A coupling tower, made of 50 mm steel tube with 3 mm wall, must sit on a ball stud and still come off for exchange. Heights count from the ball's centre. The stud has a shoulder at 20.7 mm, then a 19.95 mm stem up to 41 mm with an M8 thread in its end and a 17 mm groove at 27.5 mm for a side screw; the tube begins at 35 mm. Below lies the ball's housing with a flat rim at 16 mm, between 24.5 and 29 mm radius, on which this part has to stop the tower at 12 degrees of tilt. It carries 1.76 kN of pull and 2.94 kN of weight outdoors. Yearly need: 1,500.

Weldability to the tube decides the steel, S355, and round faces throughout make it a turned part.

The underside does the stopping. It starts flat on the stud's shoulder and from 20.4 mm radius rises as a 12 degree cone. Tilted by 12 degrees, that cone lies level at 16 mm height and covers the housing's rim from 24.3 to 29 mm. A flat underside would strike with its edge, and sooner.

A 20 mm bore takes the stem, and a 9 mm hole above it the M8 screw that draws the foot onto the shoulder. At the end stop the trailer tries to prise the foot off, so an M6 thread at 27.5 mm adds a side screw into the stem's groove.

On top, a spigot 43.7 mm across and 12 mm high centres the tube's 44 mm bore for the ring weld at 35 mm.

CAD program (FreeCAD, mm):

```python
"""Tower foot. At full swing its coned rim lands flat on the socket's rim, 27 mm from the socket's axis; a screw into the stem keeps it from being prised off"""

import math
import FreeCAD as App
import Part
from FreeCAD import Vector

LEAD_IN = 0.5
CLEAR = {3: 3.4, 4: 4.5, 5: 5.5, 6: 6.6, 8: 9}  # clearance holes
BALL_Z = 197
SOCKET_TOP = 213
BALL_SWING = 12
NECK_TOP = 20.7
STEM_D = 20
STEM_TOP = 41
SOCKET_Z1 = SOCKET_TOP - BALL_Z
TUBE_D, TUBE_WALL, FOOT_TOP, FOOT_SPIGOT, FOOT_SCREW_Z = 50, 3, 35, 12, 27.5
FOOT_BEAD = (51.6, 31, 33)


def tan(degrees):
    return math.tan(math.radians(degrees))


def half_section(points):
    """A profile of (radius, z) points, to be revolved about Z."""
    corners = [Vector(x, 0, z) for x, z in points]
    return Part.Face(Part.makePolygon(corners + corners[:1]))


r, spigot, top, (bead, low, crest) = TUBE_D / 2, TUBE_D / 2 - TUBE_WALL - 0.15, FOOT_TOP + FOOT_SPIGOT, FOOT_BEAD
land, roof = (NECK_TOP * math.cos(math.radians(BALL_SWING)) - SOCKET_Z1) / math.sin(math.radians(BALL_SWING)), STEM_TOP + LEAD_IN
foot = half_section([(STEM_D / 2 + LEAD_IN, NECK_TOP), (land, NECK_TOP), (r, NECK_TOP + (r - land) * tan(BALL_SWING)), (r, low), (bead / 2, crest), (r, FOOT_TOP), (spigot, FOOT_TOP), (spigot, top - 1), (spigot - 1, top),
                     (CLEAR[8] / 2, top), (CLEAR[8] / 2, roof), (STEM_D / 2, roof), (STEM_D / 2, NECK_TOP + LEAD_IN)]).revolve(Vector(0, 0, 0), Vector(0, 0, 1), 360)
foot = foot.cut(Part.makeCylinder(6 / 2, TUBE_D, Vector(0, 0, FOOT_SCREW_Z), Vector(1, 0, 0)))  # M6

result = foot
Part.show(result)
```
